Front half of a toy robot's right upper arm, which a servo raises. Datum: the crossing of lift and swing axes, arm hanging; positions (out, up) in mm.

- Back half: meets you in the plane of both axes; pins 2.4 thick, 2.8 long at (40.5, 5) and (33, -32); screw hole with a 4.6 socket, 1.35 deep, at (31, -19), for a 2.6 x 8 thread-forming screw whose head sits 3 behind the joint.
- Shoulder: neck 20 across between 14.9 and 16.8 out, then a 22.8 flange.
- Servo lever: plate from 18.7 to 21.1 out, 10 high in the joint, narrowing 1.2° a side to its end 9.6 ahead.
- Elbow piece: tongue 13 by 6.6, from 38.5 to 45.1 out, entering from below up to -19.5; crosspiece 17 wide from -37.8 to -36.
- Outer trim: lug 12 long, 3.4 thick, at -16.5, with a head 17 long from 48.95 to 50.45 out.

The swing servo's ears sweep 22.1 round the swing axis. Servo stall is 0.15 N m. 60,000 a year, built by children.

The arm must follow the servo without slack, yet be put together by a child with one screw. That makes it a moulded ABS shell, 1.6 mm thick, that closes round everything it joins.

A pocket narrows by the same 1.2° as the lever's plate and is 0.04 mm a side tighter. The screw draws the halves together, and each wedges on its end of the plate. At stall the plate's ends, 19.2 mm apart, press with at least 0.15/0.0192 = 8 N.

The drum's end wall has a half bore of 10.15 mm radius for the shoulder's neck, which then carries the arm.

At the lower end an opening takes the elbow's tongue. The end wall blocks its crosspiece, and a fork holds its tip. A slot in the outer side traps the trim's lug.

A boss with a spigot locates the screw, and two sockets take the pins. The inner side stays 23 mm from the swing axis, 0.9 mm clear of the servo's ears.

CAD program (build123d, mm):

```python
"""Right arm front. From the datum, X runs out and Y up; the part lies ahead of the joint, at -Z."""

import math
from functools import cache
from build123d import *

WALL = 1.6
PLAY = 0.15  # a side, where one moulding sits in another
CRUSH = 0.04  # a crush rib stands so far into the piece whose play it takes up
PEG = 3.0
SCREW_D = 2.6
PILOT = 2.15
BOSS, SPIGOT, WELL, WELL_SEAT = 5.4, 4.4, 5.6, 3.0  # a boss's spigot enters the foot of the screw's well and locates the shells
UPPER_ARM = 51.5
FOREARM_SEAM = 35.5
LIFT_EARS = 3
LEVER_FOOT = 11.3
LIFT_PLATE = (4.4, 2.4)
LIFT_KEY, LIFT_KEY_TAPER = (5, 9.6), 1.2  # half width and half length of the plate on which the arm's shells wedge; degrees
JOURNAL_R = 10
ARM_END, ARM_INSIDE, ARM_SIDE = 11.8 - UPPER_ARM, 23, 52.3  # the inside clears the swing servo's ears at any swing
UPPER = [(0, [(30, 16.8, 3), (40.5, 16, 6), (49, 8, 14), (ARM_SIDE, -5, 40), (ARM_SIDE, -27, 30), (47.5, ARM_END, 3), (26.5, ARM_END, 3), (ARM_INSIDE, -25, 18), (ARM_INSIDE, -7, 20)]),
         (9, [(31, 16.5, 3), (39.8, 15.6, 6), (48.1, 7.4, 14), (ARM_SIDE - 0.4, -5, 40), (ARM_SIDE - 0.4, -27, 30), (46.8, ARM_END + 0.25, 3), (27.5, ARM_END + 0.25, 3), (ARM_INSIDE + 0.7, -25, 18), (ARM_INSIDE + 0.9, -7, 20)]),
         (13, [(32.3, 15.5, 3), (38, 14.4, 6), (45, 6, 14), (48.5, -5, 40), (48.5, -25.5, 30), (43.5, ARM_END + 1.4, 3), (29.5, ARM_END + 1.4, 3), (25.3, -24, 18), (26.3, -7, 20)]),
         (19.5, [(31, -3, 2), (34, -2, 3), (36.5, -4, 4), (39, -9, 20), (39, -20, 20), (36.5, -25, 3), (31.5, -25, 3), (29.3, -19, 10), (29.3, -9, 10)])]
DRUM_R, DRUM_IN, DRUM_CONE = 13.2, 14.5, 0.65
ARM_PANEL, ARM_SCREW, ARM_PINS = (-16.5, 17.5, 8.8), (31, -19), [(40.5, 5), (33, -32)]  # the panel's centre, half length, half width
TONGUE_W, TONGUE_T, TONGUE_L = 13, 6.6, 32  # the elbow link's tongue, from the elbow's axis
LINK_FACE = 3


def around(corners):
    """Each corner with the one before and the one after it."""
    return zip(corners[-1:] + corners[:-1], corners, corners[1:] + corners[:1])


def legs(before, corner, after):
    """The two sides that leave a corner, and the tangent of half the angle between them."""
    u, v = (Vector(q[0] - corner[0], q[1] - corner[1]) for q in (before, after))
    return u, v, math.tan(math.radians(u.get_angle(v)) / 2)


def fitted(corners):
    """The outline with each radius cut down to what its sides have room for."""
    want = [c[2] / legs(b, c, a)[2] for b, c, a in around(corners)]
    room = [min(1, *(0.97 * side.length / (w + other or 1) for side, other in zip(legs(*three), (wb, wa)))) for three, (wb, w, wa) in zip(around(corners), around(want))]
    return [(x, y, r * share) for (x, y, r), share in zip(corners, room)]


def inward(corners):
    """For each side, the direction into the outline."""
    turn = math.copysign(1, sum(c[0] * a[1] - a[0] * c[1] for _, c, a in around(corners)))
    return [Vector(c[1] - a[1], a[0] - c[0]).normalized() * turn for _, c, a in around(corners)]


def inset(corners, by):
    """The outline moved inward, by one distance or by one for each side."""
    by, ways, out = by if isinstance(by, list) else [by] * len(corners), inward(corners), []
    for k, (x, y, r) in enumerate(fitted(corners)):
        m, n, d, e = ways[k - 1], ways[k], by[k - 1], by[k]
        move = (m + n) * ((d + e) / 2 / (1 + m.dot(n))) + (m - n) * ((d - e) / 2 / max(1 - m.dot(n), 0.5))
        hollow = legs(corners[k - 1], corners[k], corners[(k + 1) % len(corners)])[1].dot(m) < 0
        out.append((x + move.X, y + move.Y, r and max(r + (d + e) / 2 * (1 if hollow else -1), 0.3)))
    return out


def height(level, x):
    """A level is a height, or (height, slope along X)."""
    return level[0] + level[1] * x if isinstance(level, tuple) else level


def outline(corners, level=0):
    """The closed wire through the corners, rounded."""
    lift, turns = lambda p: Vector(p.X, p.Y, height(level, p.X)), []
    for before, corner, after in around(fitted(corners)):
        u, v, tangent = legs(before, corner, after)
        p, r, u, v = Vector(*corner[:2]), corner[2], u.normalized(), v.normalized()
        turns.append([lift(q) for q in (p + u * (r / tangent), p + (u + v).normalized() * (r * math.hypot(1, 1 / tangent) - r), p + v * (r / tangent))])
    edges = []
    for corner, (_, turn, following) in zip(corners, around(turns)):
        if corner[2]:
            edges.append(Edge.make_three_point_arc(*turn))
        edges.append(Edge.make_line(turn[2], following[0]))
    return Wire(edges)


def box(x0, x1, y0, y1, r=0):
    return [(x0, y0, r), (x1, y0, r), (x1, y1, r), (x0, y1, r)]


def prism(corners, root, tip, draft=1.0):
    """The outline at height root, drawn to height tip and narrowing by the draft."""
    if not draft:
        return Solid.extrude(Face(outline(corners, root)), (0, 0, tip - root))
    return Solid.make_loft([outline(corners, root), outline(inset(corners, abs(tip - root) * math.tan(math.radians(draft))), tip)], ruled=True)


def turned(profile, at=(0, 0)):
    """A profile (radius, height) revolved about Z."""
    return Pos(*at) * Rot(0, 0, 37) * Solid.revolve(Face(Wire.make_polygon([(r, 0, z) for r, z in profile])), 360, Axis.Z)


def post(at, d, root, tip, draft=0.7):
    """A round post or core pin, d across at its tip."""
    return turned([(0, root), (d / 2 + abs(tip - root) * math.tan(math.radians(draft)), root), (d / 2, tip), (0, tip)], at)


def rib(corners, root, tip, draft=0.7):
    """A rib that has this outline at its tip."""
    return prism(corners, tip, root, -draft)


def mound(levels, wall=0.0, soft=0.7):
    """A faceted body that rises from Z = 0 through its levels, with softened creases. With wall: the room inside it."""
    rows = []
    for level, corners in levels:
        rows.append((level if isinstance(level, tuple) else (level, 0), fitted(corners) if isinstance(corners, list) else inset(rows[-1][1], corners)))
    if wall:
        faces = []  # for each band and side: how much it looks sideways and how much up
        for (low, below), (high, above) in zip(rows, rows[1:]):
            runs = [Vector(p[0] + q[0] - a[0] - b[0], p[1] + q[1] - a[1] - b[1]).dot(way) / 2 for (_, a, b), (_, p, q), way in zip(around(below), around(above), inward(below))]
            faces.append([Vector(high[0] - low[0], max(run, 0)).normalized() for run in runs])
        hollow = [((-1, 0), inset(rows[0][1], wall))]
        for k, (level, corners) in enumerate(rows[1:], 1):
            drop = wall if k == len(faces) else wall * min(1, 1.1 * sum(n.Y for band in faces[k - 1:k + 1] for n in band) / (2 * len(corners)) + 0.25)
            by = [min(max((wall - n.Y * drop) / n.X for n in sides), 1.3 * wall) for sides in zip(*faces[k - 1:k + 1])]
            hollow.append(((level[0] - drop, level[1]), inset(corners, by)))
        rows = hollow
    elif soft:
        def toward(a, b):
            share = min(0.3, soft / math.hypot(b[0][0] - a[0][0], sum(math.dist(p[:2], q[:2]) for p, q in zip(a[1], b[1])) / len(a[1])))
            mix = lambda p, q: tuple(u + (v - u) * share for u, v in zip(p, q))
            return mix(a[0], b[0]), [mix(p, q) for p, q in zip(a[1], b[1])]
        ends = rows + [(rows[-1][0], inset(rows[-1][1], soft))]
        rows = rows[:1] + [toward(ends[k], ends[k + step]) for k in range(1, len(rows)) for step in (-1, 1)][:-1] + ends[-1:]
    return Solid.make_loft([outline(corners, level) for level, corners in rows], ruled=True)


def lying(profile):
    """A profile (radius, x) revolved about X: a round body that lies in the parting plane."""
    return Rot(-90, 0, 0) * Solid.revolve(Face(Wire.make_polygon([(x, r, 0) for r, x in profile])), 360, Axis.X)


def above(level=0):
    return prism(box(-300, 300, -300, 300), level, 100, 0)


def notch(corners, top):
    """An opening in a shell's wall, from its rim up to top."""
    return prism(inset(corners, -0.03), -2, top)


def well_wall(at):
    return post(at, WELL + 2.8, 40, 0)


def well_hole(at):
    """Seat for the other shell's spigot, the screw's clearance hole, and the well that its head goes down."""
    spigot, shank = SPIGOT / 2 + 0.08, SCREW_D / 2 + 0.15
    return turned([(0, -2), (spigot, -2), (spigot, 1.35), (shank, 1.35), (shank, WELL_SEAT), (WELL / 2, WELL_SEAT), (WELL / 2 + 0.5, 42), (0, 42)], at)


def boss(at):
    return post(at, BOSS, 40, 0)


def spigot(at):
    return turned([(0, 0.5), (SPIGOT / 2, 0.5), (SPIGOT / 2, -0.9), (SPIGOT / 2 - 0.3, -1.2), (0, -1.2)], at)


def pilot(at, mouth, floor, d=PILOT):
    """A pilot hole with its lead-in."""
    way = math.copysign(1, floor - mouth)
    return turned([(0, mouth - way), (d / 2 + 0.3, mouth - way), (d / 2 + 0.3, mouth), (d / 2, mouth + 0.3 * way), (d / 2 - 0.01 * abs(floor - mouth), floor), (0, floor)], at)


def peg(at, root, tip, d=PEG):
    way = math.copysign(0.35, tip - root)
    return turned([(0, root), (d / 2, root), (d / 2, tip - way), (d / 2 - 0.35, tip), (0, tip)], at)


@cache
def upper_arm_skin(wall=0.0):
    drum = lying([(0, DRUM_IN + wall), (DRUM_R - 0.6 - 0.8 * wall, DRUM_IN + DRUM_CONE + wall), (DRUM_R - wall, DRUM_IN + DRUM_CONE + 0.6 + 0.8 * wall), (DRUM_R - wall, 34), (0, 34)])
    with BuildPart() as skin:
        add(mound(UPPER, wall, 1.0))
        add(drum & above(-bool(wall)))
    return skin.part


def tongue_room(y0, y1):
    link = FOREARM_SEAM + LINK_FACE
    return notch(box(link - 0.2, link + TONGUE_T + 0.2, y0, y1), TONGUE_W / 2 + 0.1)


def upper_arm_windows():
    """Openings that the core forms: for the lift holder's neck, the panel's lug and the elbow link's tongue."""
    return [lying([(0, DRUM_IN - 1), (JOURNAL_R + PLAY, DRUM_IN - 1), (JOURNAL_R + PLAY, DRUM_IN + 3), (0, DRUM_IN + 3)]),
            notch(box(ARM_SIDE - 3, ARM_SIDE + 1, ARM_PANEL[0] - 6.1, ARM_PANEL[0] + 6.1), 1.8),
            tongue_room(ARM_END - 1, ARM_END + 3)]


@cache
def upper_arm_shell(front):
    plate, wide, tip = LIFT_EARS + LEVER_FOOT + LIFT_PLATE[0], LIFT_KEY[0] - CRUSH, TONGUE_L - UPPER_ARM
    behind = plate + LIFT_PLATE[1] + 0.4
    pocket = rib(box(plate - 0.1, behind + 1.1, -wide - 1.2, wide + 1.2), 14, 0) - prism(box(plate - 2, behind, -wide, wide), 0, 15, LIFT_KEY_TAPER)
    fork = rib(box(ARM_SCREW[0], ARM_SIDE, tip - 2, tip - 0.8), 22, 0) - tongue_room(tip - 4, tip + 1) - notch(box(ARM_SIDE - 3.6, ARM_SIDE + 1, tip - 4, tip + 1), 1.9)
    with BuildPart() as room:
        add(upper_arm_skin(WALL))
        add(boss(ARM_SCREW) if front else well_wall(ARM_SCREW), mode=Mode.SUBTRACT)
        add([post(p, 5.2 if front else 3.9, 25, 0) for p in ARM_PINS], mode=Mode.SUBTRACT)
        add(pocket, mode=Mode.SUBTRACT)  # the arm's screw wedges it on one end of the lift lever's plate
        add(fork, mode=Mode.SUBTRACT)  # holds the tip of the elbow link's tongue
    with BuildPart() as shell:
        add(upper_arm_skin())
        add([room.part, *upper_arm_windows()], mode=Mode.SUBTRACT)
        if front:
            add(spigot(ARM_SCREW))
            add([pilot(ARM_SCREW, -1.2, 11), *(post(p, 2.35, -1, 11, 0.6) for p in ARM_PINS)], mode=Mode.SUBTRACT)
        else:
            add([peg(p, 0.5, -2.8, 2.4) for p in ARM_PINS])
            add(well_hole(ARM_SCREW), mode=Mode.SUBTRACT)
    return shell.part


result = mirror(upper_arm_shell(True), Plane.XY)
```
